On the rear of a robot's upper arm, two cushions keep the linkage from striking metal if the controller's limits fail. Each lies on a flat aluminium web between side plates 96 apart. Three M5 cap screws stand on that web, 38 apart across it, with heads 8.5 wide and 5 high. A steel rod eye 38 wide lands on one cushion, and a forearm 70 wide on the other. In normal work nothing touches them; with the drive at its peak torque the eye presses with about 9 kN. There are 200 to make each year.

Polyurethane sheet suits a part that is rarely hit and cheap to replace. I cut it by water jet from 10 mm sheet of 95 Shore A, 94 × 22, which leaves 1 mm to each side plate, and glue it to the web.

Three Ø10 holes clear the screw heads. The heads end 5 mm below the bar's face, so in a light knock only polyurethane is touched.

A hit at peak torque is another matter: 9 kN on at most 760 mm² is 12 MPa or more, which squeezes the bar hard, and the eye lands over the middle screw. EPDM sheet of 70 Shore A gives way by half its thickness, 5 mm, at about 10 MPa, so the eye would then strike that screw's head. That is why the bar is of polyurethane: at 95 Shore A its modulus is about 45 MPa, so 12 MPa squeezes it by 12 / 45, or 27%. Of 10 mm that is some 3 mm, which leaves about 2 above the head. I treat the bar as something to renew after such a hit, and this case has to be tested. A thicker bar would cost the linkage some of its travel.

CAD program (build123d, mm):

```python
"""Clamp bar. A stop of polyurethane, 95 Shore A, between the arms: the drive rod's eye lands on the lower one at 31 degrees, the forearm's tail on the upper one at 152."""

import math
from build123d import *

ARM_Y = 48
CLAMP_H = 22
CLAMP_T = 10
CLAMP_SCREW_Y = (-38, 0, 38)
CLAMP_W = 2 * ARM_Y - 2
CUT = Mode.SUBTRACT
SINK = {3: 6, 4: 8, 5: 10, 6: 11, 8: 14, 10: 17.5, 12: 20, 16: 26}


def sin(angle):
    return math.sin(math.radians(angle))


def cos(angle):
    return math.cos(math.radians(angle))


def outline(*points):
    """A face through corners (x, y), or (x, y, radius) where they are rounded."""
    spots, runs = [Vector(p[0], p[1]) for p in points], []
    for k, p in enumerate(points):
        here, back, on = spots[k], (spots[k - 1] - spots[k]).normalized(), (spots[(k + 1) % len(spots)] - spots[k]).normalized()
        if len(p) > 2 and p[2]:
            half = back.get_angle(on) / 2
            reach = p[2] * cos(half) / sin(half)
            runs.append((here + back * reach, here + (back + on).normalized() * (p[2] / sin(half) - p[2]), here + on * reach))
        else:
            runs.append((here,))
    return joined(runs)


def joined(runs):
    """A face from points and three-point arcs in turn, with lines between them."""
    edges = []
    for run, following in zip(runs, runs[1:] + runs[:1]):
        if len(run) == 3:
            edges.append(Edge.make_three_point_arc(*run))
        if (run[-1] - following[0]).length > 1e-6:
            edges.append(Edge.make_line(run[-1], following[0]))
    return Face(Wire(edges))


def oblong(x0, x1, y0, y1, radius=0):
    return outline((x0, y0, radius), (x1, y0, radius), (x1, y1, radius), (x0, y1, radius))


def panel(length, width, radius=0, centre=(0, 0)):
    return oblong(centre[0] - length / 2, centre[0] + length / 2, centre[1] - width / 2, centre[1] + width / 2, radius)


def pad(face, z0, z1, on=Plane.XY, mode=Mode.ADD):
    """Extrudes a face from z0 to z1 along the normal of the plane it is drawn on."""
    extrude(face.moved(on.offset(min(z0, z1)).location), amount=abs(z1 - z0), dir=on.z_dir, mode=mode)


def boss(diameter, z0, z1, points=((0, 0),), on=Plane.XY, mode=Mode.ADD):
    with Locations(*[on.location * Pos(u, v, (z0 + z1) / 2) for u, v in points]):
        Cylinder(diameter / 2, abs(z1 - z0), mode=mode)


def hole(diameter, z0, z1, points=((0, 0),), on=Plane.XY):
    boss(diameter, z0, z1, points, on, CUT)


with BuildPart() as bar:
    pad(panel(CLAMP_W, CLAMP_H, 2), 0, CLAMP_T)
    hole(SINK[5], 0, CLAMP_T, [(y, 0) for y in CLAMP_SCREW_Y])

result = bar.part
```
